The upright spindle of a welding positioner enters a gear housing through the housing's 12 mm top plate. The hole there must first pass a 100 mm bearing cup, so it is much wider than the spindle. This part closes it afterwards.

- Top plate: a 106 mm hole, with a recess 136 mm across and 4 mm deep from the top. Four M4 threads lie in the recess on a 121 mm circle, at 45 degrees to the plate's sides.
- Spindle: 72 mm across where it passes the plate, on the hole's axis, turning at up to 5 rpm. It must not rub.
- Assembly: the spindle is lowered through this part, which is already fixed. The spindle has a 195 mm flange above.
- Keep welding spatter and grinding dust off the gear and bearing below.
- Nothing may stand above the plate.
- 300 a year, for indoor use.

The open hole would leave (106 − 72) / 2 = 17 mm all round the spindle, enough for spatter to fall on the gear. The ring's 74 mm bore cuts that to 1 mm.

It is one piece, because it goes in before the spindle. A split ring would only add a joint for dust.

The outside is 135.6 mm, so the ring drops into its 136 mm recess with 0.2 mm to spare all round. Even pushed fully to one side, it stays 0.8 mm off the spindle.

It is laser cut from 4 mm S235 plate, which fills the recess flush without machining of the faces, and then painted. Four 4.5 mm holes take M4 screws. Their 9 mm countersinks keep the heads out of the way above and leave 4 − 2.25 = 1.75 mm of plate below the cone.

The part in build123d (millimetres):

```python
"""Closing ring."""

from build123d import *

CUT = Mode.SUBTRACT
CLEAR = {3: 3.4, 4: 4.5, 5: 5.5, 6: 6.6, 8: 9, 10: 11, 12: 13.5, 16: 17.5}  # ISO 273 medium
TOP_HOLE, CLOSER_SEAT_D, CLOSER_T = 106, 136, 4  # the upper bearing's seat is bored and its cup pressed through this hole, which a flush ring closes
CLOSER_SCREWS, CLOSER_SINK_D = [polar((TOP_HOLE + CLOSER_SEAT_D) / 4, 45 + 90 * k) for k in range(4)], 9
NECK_D = 72

with BuildPart() as p:
    with BuildSketch():
        Circle(CLOSER_SEAT_D / 2 - 0.2)
        Circle(NECK_D / 2 + 1, mode=CUT)
    extrude(amount=CLOSER_T)
    with Locations(*[(x, y, CLOSER_T) for x, y in CLOSER_SCREWS]):
        CounterSinkHole(CLEAR[4] / 2, CLOSER_SINK_D / 2, counter_sink_angle=90)

result = p.part
```
